In the fork of a robot's wrist, two motors plug into the forearm's leads. Lay out the plate that holds the four sockets.

It is screwed to two lugs with M4 threads, 46 mm above and below its centre. Round that centre the bay is free for 63 mm up and down, 36 toward the wrist and 24 toward a motor. The plate goes in past two bosses for the cover's screws, which leave 55.5 mm up and down.

Each motor has a power socket, body 18 × 10 mm, and an encoder socket, 16 × 7. They snap in from behind, already wired, and are made for a 2 mm panel. Behind it their flanges are 4 mm longer and 2 mm wider than the bodies. One long side carries a latch catch, 4 wide, that stands 0.6 proud. Fingers must reach every latch. The bay is dry but shakes with the arm. 200 a year.

The sockets ask for a 2 mm panel, so it is mild steel sheet of that thickness, laser-cut, deburred and zinc plated. It stays flat, since the lugs already face the right way.

The sockets stand in two columns with their long sides upright, one column for each motor. Their latches look outward, to the plate's long edges, where a finger finds them. The flanges behind keep 5 mm between the columns.

Each window is 0.3 mm larger than its socket's body and has a 5 mm notch, so the latch catch passes when the socket is pushed in from behind. At least 4 mm of steel stays outside the notches.

That makes the plate 38 × 104 mm with 4 mm corners, inside the bay and 3.5 mm clear of the bosses at its mouth. Two 4.5 mm holes on the middle line take the M4 screws.

The model, in FreeCAD:

```python
"""Wrist panel, centred on the origin. Its back lies on the lugs at z = 0 and its front is z = 2; y points up, and x from the wrist to the motor in the bay."""

import FreeCAD as App
import Part
from FreeCAD import Vector

CLEAR = {3: 3.4, 4: 4.5, 5: 5.5, 6: 6.6, 8: 9, 10: 11, 12: 13.5}


class Connector:
    """A latching crimp connector whose wired socket snaps into a plate from behind. In the connector's own frame the plate's front is z = 0, and the latch looks to +y."""

    def __init__(self, kind, wide, high):
        self.kind = kind
        self.wide = wide
        self.high = high


CONNECTORS = {"power": Connector("8 poles at 4.2 mm, 600 V 9 A", 18, 10), "encoder": Connector("10 poles at 3 mm, 250 V 5 A", 16, 7)}  # two poles of each carry the screens
LATCH = 4
PANEL = 2
PANEL_PLAY = 0.3
WRIST_PANEL = (38, 104)
WRIST_PANEL_SPOTS = [(0, z) for z in (-46, 46)]
WRIST_SOCKETS = [(-9, 12, 90), (-9, -12, 90), (8, 24, -90), (8, -24, -90)]  # place and turn: one motor's power and encoder sockets, then the other's


def rounded(wide, high, corner, thick):
    """A plate with round corners."""
    plate = Part.makeBox(wide, high, thick, Vector(-wide / 2, -high / 2, 0))
    return plate.makeFillet(corner, [e for e in plate.Edges if e.BoundBox.ZLength > thick / 2])


def circles(spots, d, thick):
    return [Part.makeCylinder(d / 2, thick, Vector(x, y, 0)) for x, y in spots]


def panel_cutout(connector, x, y, turn=0):
    """A socket's window, notched for the catch of its latch."""
    side = (connector.wide + PANEL_PLAY) / 2
    top = (connector.high + PANEL_PLAY) / 2
    notch_side = (LATCH + 1) / 2
    notch_top = connector.high / 2 + 1
    points = [
        (-side, -top),
        (side, -top),
        (side, top),
        (notch_side, top),
        (notch_side, notch_top),
        (-notch_side, notch_top),
        (-notch_side, top),
        (-side, top),
        (-side, -top),
    ]
    outline = Part.makePolygon([Vector(px, py, 0) for px, py in points])
    window = Part.Face(outline).extrude(Vector(0, 0, PANEL))
    window.Placement = App.Placement(Vector(x, y, 0), App.Rotation(Vector(0, 0, 1), turn))
    return window


cutouts = [panel_cutout(connector, *place) for connector, place in zip(2 * list(CONNECTORS.values()), WRIST_SOCKETS)]

result = rounded(*WRIST_PANEL, 4, PANEL).cut(cutouts + circles(WRIST_PANEL_SPOTS, CLEAR[4], PANEL))
Part.show(result)
```
